Floor of a small racing quadcopter; it joins the arms and carries the battery. Datum: centre of the four rotors, x forward, y left, mm.

- Arms lie on top. M3 screws come down through them at (65, ±16), (-39, ±22.5) and (-18.5, ±22) and must find a thread here.
- M3 screws go up into posts at (49.5, ±15.5), (19.5, ±23.5), (-10.5, ±23.5) and (-39, ±15).
- A screwdriver must reach four screws above, at (19.75, ±15.25) and (-10.75, ±15.25).
- Battery below: 75 x 35 mm, centred at x = 4.5, on a 56 x 26 mm pad centred at x = -4. A 20 mm strap passes over the plate at x = 4.5.
- Battery plug, 8 x 16 mm, passes through at (-49.5, 6); its socket has M3 screws 12.5 mm either side in y.
- Camera mount feet stand at x 45 to 49, y ±9.5 to ±11.5.
- Load: 10 N up at each motor, (±62, ±78.5). No other plate clamps the front arms.
- 300 a year; dry, dusty.

The plate is mostly a hole pattern, so I laser-cut it from 2 mm 6061-T6, drill the nut holes to size and leave the metal bare. No tooling is needed for 300 a year.

Six 4.2 mm holes take M3 press nuts, so nobody has to hold a nut above the battery. The outline swells round the rear four to keep the metal that clinching needs. Posts and socket get 3.2 mm holes; 4.5 mm holes let the driver through.

Between x = -6.5 and 15.5 the plate narrows to 38 mm. That 22 mm waist keeps the 20 mm strap from sliding. A tail carries the socket, with a 9 x 17 mm window for the plug.

Four windows save mass. Beside the second from the front they leave two side rails 6.5 mm wide. With 10 N at each front motor, 34 mm ahead, each rail sees 10 x 34 / 4.33 = 79 MPa, well under the alloy's 275 MPa or so.

CAD program (CadQuery, mm):

```python
"""Base plate."""

import cadquery as cq

SIDES = (1, -1)  # left, right
M3_CLEAR = 3.2
BASE_T = 2
STACK_X, STACK_PITCH = 4.5, 30.5  # the standard 30.5 mm board stack
FRONT_POST, REAR_POST = (49.5, 15.5), (-39, 15)
MID_POSTS = [(STACK_X + 15, 23.5), (STACK_X - 15, 23.5)]
FRONT_ARM_SCREWS, REAR_ARM_SCREWS = [(65, 16)], [(-39, 22.5), (-18.5, 22)]
STACK_HOLES = [(STACK_X + i * STACK_PITCH / 2, j * STACK_PITCH / 2) for i in SIDES for j in SIDES]
BASE_HALF = [(70, 21, 3), (26, 21, 3), (22, 27.5, 3), (16, 27.5, 2.5), (15.5, 19, 1), (-6.5, 19, 1), (-7, 27.5, 2.5), (-22.5, 27.5, 3), (-25, 21.5, 2), (-33, 21.5, 2), (-35, 27.5, 2.5), (-44, 27.5, 3)]
BASE_TAIL = [(-44, -11.5, 1.5), (-53.5, -11.5, 4), (-57, -2, 4), (-57, 14, 4), (-53.5, 23, 4), (-44, 23, 1)]  # carries the battery socket
BASE_WINDOWS = [(58.5, 10, 23), (33, 16, 29), (8, 24, 22), (-21, 24, 22)]  # x, length, width
PRESS_NUT_HOLE, DRIVER_HOLE = 4.2, 4.5  # the standard M3 clinch nut's hole, 4.8 or more from any edge
XT60_T = 8
XT60_W = 16
XT60_SCREW_PITCH = 25
XT60_AT, XT60_PLAY = (-49.5, 6), 0.5  # a finger's width behind the pack
XT60_SCREWS = [(XT60_AT[0], XT60_AT[1] + side * XT60_SCREW_PITCH / 2) for side in SIDES]


def both(points):
    """The left half and its mirror image, in order round the outline."""
    return [*points, *[(x, -y, *rest) for x, y, *rest in reversed(points)]]


def rounded(corners):
    """A plate through corners (x, y), each with its own radius."""
    plate = cq.Workplane("XY").polyline([c[:2] for c in corners]).close().extrude(BASE_T)
    for x, y, r in corners:
        plate = plate.edges(cq.selectors.NearestToPointSelector((x, y, BASE_T / 2))).fillet(r)
    return plate


def window(x, y, length, width, radius):
    """The cutter for a window with round corners, centred at x, y."""
    return (
        cq.Workplane("XY")
        .box(length, width, BASE_T, centered=(True, True, False))
        .edges("|Z")
        .fillet(radius)
        .translate((x, y, 0))
    )


part = rounded([*both(BASE_HALF)[len(BASE_HALF):], *BASE_HALF, *BASE_TAIL[::-1]])

for x, length, width in BASE_WINDOWS:
    part = part.cut(window(x, 0, length, width, 3))
part = part.cut(window(*XT60_AT, XT60_T + 2 * XT60_PLAY, XT60_W + 2 * XT60_PLAY, 1))  # the battery plug's window

holes = [
    ([*both([FRONT_POST, *MID_POSTS, REAR_POST]), *XT60_SCREWS], M3_CLEAR),
    (both(FRONT_ARM_SCREWS + REAR_ARM_SCREWS), PRESS_NUT_HOLE),
    (STACK_HOLES, DRIVER_HOLE),  # for the driver that holds the stack's screws
]
for points, diameter in holes:
    part = part.cut(cq.Workplane("XY").pushPoints(points).circle(diameter / 2).extrude(BASE_T))

result = part
```
